On each side of a load cage, a strap and a stay pull on a steel link. We need the part that ties this link to the cage's top rail.

The rail is 25 mm square tube, painted, with a 9 mm hole straight through its sides at mid-height. Measure from the rail's middle. The link is 10 mm thick, with its outer face 30 mm inboard, and an 8 mm spacer sleeve follows it. An M8 × 60 screw comes from inboard through link, sleeve and rail. It must clamp the link firmly, and not squash the tube. On top of the rail lies a 5 mm rubber pad, which your part presses on.

The pull is up to 650 N, at the link's middle, 35 mm inboard. It's an outdoor machine, and crews knock against this part. 200 a year.

A saddle over the rail, with a jaw on each side, stops the link's pull from rolling it. It is sawn from mild steel flat bar, 45 × 40 mm and 30 long, with 3 mm rounded edges; the throat is milled. That rounding runs only along the bar. Left as sawn, the edges of both ends would be sharp, and could cut whoever knocks against them, so they have a 1 mm chamfer all round.

The throat is 25.4 mm wide, for the painted rail, and ends 17.5 mm above the rail's middle, where the pad lies. The inner jaw's face stands at 22 mm, against the sleeve.

Only the inner jaw is tapped M8. The screw so clamps link and sleeve against that jaw, then passes through the rail as a pin into a 9 mm hole in the outer jaw, and puts no squeeze on the tube.

The pull's moment is 650 × 35 = 23 N m, or about 910 N across the 25 mm rail. At the inner jaw's root, 9.3 mm thick and less its chamfers, that gives 910 × 30 / 424 = 64 MPa. The bridge over the throat is only 6.5 mm thick, and sees the most: up to 910 × 33 / 206 = 146 MPa. Mild steel bar this thick yields at 225 MPa, so it holds.

The model, in FreeCAD:

```python
"""Side clamp. Saddle over a top rail, x outward and y up from the rail's middle. Its screw clamps the stay's link to the inner jaw, and pins the rail."""

import FreeCAD as App
import Part
from FreeCAD import Vector

CLEAR = {3: 3.4, 4: 4.5, 6: 6.6, 8: 9, 10: 11, 12: 13.5, 16: 17.5}  # ISO 273 medium
CLAMP_W = 30
CLAMP_BAR = (45, 40)
CLAMP_IN = 22
CLAMP_EDGE = 3
CLAMP_CHAMFER = 1  # round both sawn ends, for crews knock against them
CLAMP_SLOT = 25.4
CLAMP_TOP = 24
CLAMP_GAP = 17.5
CLAMP_R = 2


def block(w, l, z0, z1, at, r):
    x, y = at
    box = Part.makeBox(w, l, z1 - z0, Vector(x - w / 2, y - l / 2, z0))
    uprights = [e for e in box.Edges if abs(e.CenterOfMass.z - (z0 + z1) / 2) < 0.01]
    return box.makeFillet(r, uprights)


CLAMP_OUT, CLAMP_DROP = CLAMP_BAR[0] - CLAMP_IN, CLAMP_BAR[1] - CLAMP_TOP
CLAMP_MIDDLE = ((CLAMP_OUT - CLAMP_IN) / 2, (CLAMP_TOP - CLAMP_DROP) / 2)

p = block(*CLAMP_BAR, -CLAMP_W / 2, CLAMP_W / 2, CLAMP_MIDDLE, CLAMP_EDGE)
p = p.cut(block(CLAMP_SLOT, 4 * CLAMP_GAP, -CLAMP_W, CLAMP_W, (0, -CLAMP_GAP), CLAMP_R))
ends = [e for e in p.Edges if abs(e.CenterOfMass.z) > CLAMP_W / 2 - 0.01]
p = p.makeChamfer(CLAMP_CHAMFER, ends)
p = p.cut(Part.makeCylinder(8 / 2, CLAMP_IN, Vector(-CLAMP_IN, 0, 0), Vector(1, 0, 0)))
p = p.cut(Part.makeCylinder(CLEAR[8] / 2, CLAMP_OUT, Vector(0, 0, 0), Vector(1, 0, 0)))

result = p
Part.show(result)
```
